Each of two drawers needs a strip on its left side that works a pivoted blocking lever as the drawer moves. The same strip, turned over, should suit both drawers: 6,000 a year.

Lengths run back from the drawer front's outer face. The drawer side has 4.3 mm rivet holes at 60, 255 and 450 mm, all at one height. Round that line there is room for 8 mm toward the slide and 6.5 mm the other way. The gap to the upright is 13.1 mm, and the lever's noses reach to within 2.9 mm of the drawer side.

With the drawer shut, the lever's noses are centred at 24 and 31 mm. Moving off, the lower drawer's strip must lift the rear nose by 7 mm without a jolt, then hold it at one level over the full 450 mm stroke. The upper drawer's strip must pass just above the front nose and keep the lever from rising. The cabinet's back is at 484 mm. A tug on a blocked drawer brings 100 N.

A plain acetal bar, 8 × 12 mm, makes the whole part. It slides well against a plastic lever, and it needs only sawing and drilling, with no mould.

The 12 mm height fits the room on both sides of the rivet line, so the strip can be turned over. The 8 mm width leaves 5.1 mm to the upright and overlaps the lever's noses by about 5 mm.

One 45° mitre at the front end forms the ramp, from 30 to 42 mm. That is more than the 7 mm of lift needs, so the nose always meets the slope and never a blunt end.

The strip runs back to 482 mm, 2 mm short of the cabinet's back. At full stroke its end is then at 32 mm, still past the centre of the rear nose at 31 mm. Three 4.3 mm holes on the centre line take the rivets.

CAD program (CadQuery, mm):

```python
"""Cam strip. Plastic bar on the outside of a shallow drawer; a ramp at its front leads to the track, its +z face."""

from math import radians, tan
import cadquery as cq

BACK_Y = 484
RIVET_HOLE = 4.3
CAM_W = 8
CAM_H = 12
CAM_ANGLE = 45
CAM_RAMP = CAM_H / tan(radians(CAM_ANGLE))
CAM_Y, CAM_END, CAM_RIVET_Y = 30, BACK_Y - 2, [60, 255, 450]  # at full stroke the strip still lies at the lever's rear nose

result = (
    cq.Workplane("YZ")
    .polyline([(CAM_Y, -CAM_H / 2), (CAM_END, -CAM_H / 2), (CAM_END, CAM_H / 2), (CAM_Y + CAM_RAMP, CAM_H / 2)])
    .close()
    .pushPoints([(y, 0) for y in CAM_RIVET_Y])
    .circle(RIVET_HOLE / 2)
    .extrude(CAM_W / 2, both=True)
)
```
